Design the part that closes the lower bearing seat of a small vacuum pump. Measure from the housing face round the seat, looking down from it.

The seat is Ø26.3. The bearing's outer race ends 1.2 above the face, and a rubber ring, 23 inside with 1.5 cord, fills that gap and must stay squeezed. The spindle weighs about 1 kg and rests on it when the pump is being built. A nut, 20.8 across its corners, spins through the middle at 54,000 rpm.

The housing has three M3 threads on radius 18.5, at 0, 120 and 240°, and a 3 mm vent at 180° on the same radius that must stay open. The surrounding bore is Ø48. A cover lies 5.3 below the face, and M3 cap heads are 3 high. The part sees rough vacuum and a little grease. We build 200 pumps a year.

A flat washer does this job, so I laser-cut it from 2 mm stainless 304 sheet. No forming or machining is needed. With 3 mm screw heads it takes 5 mm of the 5.3 mm under the face, which rules out thicker sheet.

The middle hole is 22.4 mm. That clears the nut's corners by 0.8 mm all round and still lies inside the rubber ring's 23 mm, so the ring is backed over its full width. Lying flat on the housing, the plate closes the gap to 1.2 mm and squeezes the 1.5 mm cord by 20%.

The outside is 47 mm, 0.5 mm a side inside its bore. Three 3.4 mm holes take the screws, and a fourth of the same size leaves the vent open.

CAD program (OpenSCAD, mm):

```openscad
// Bearing retainer. Drawn upward from its underside; its top, z = 2, lies against the housing face.

$fn = 96;

CLEAR_3 = 3.4;  // clearance hole for M3
RETAINER_R = 23.5;
RETAINER_BORE_R = 11.2;
RETAINER_T = 2;
RETAINER_SCREW_R = 18.5;
eps = 0.01;

function circle_of(radius, angles) = [for (a = angles) radius * [cos(a), sin(a)]];

RETAINER_HOLES = circle_of(RETAINER_SCREW_R, [0, 120, 240]);
VENT = [-RETAINER_SCREW_R, 0];

module ring(inner, outer, low, high) {
    translate([0, 0, low])
        difference() {
            cylinder(r = outer, h = high - low);
            translate([0, 0, -eps])
                cylinder(r = inner, h = high - low + 2 * eps);
        }
}

// Holes through the part, from z = 0 up to depth.
module bore(d, depth, places = [[0, 0]]) {
    for (p = places)
        translate([p[0], p[1], -eps])
            cylinder(d = d, h = depth + 2 * eps);
}

difference() {
    ring(RETAINER_BORE_R, RETAINER_R, 0, RETAINER_T);
    bore(CLEAR_3, RETAINER_T, concat(RETAINER_HOLES, [VENT]));
}
```
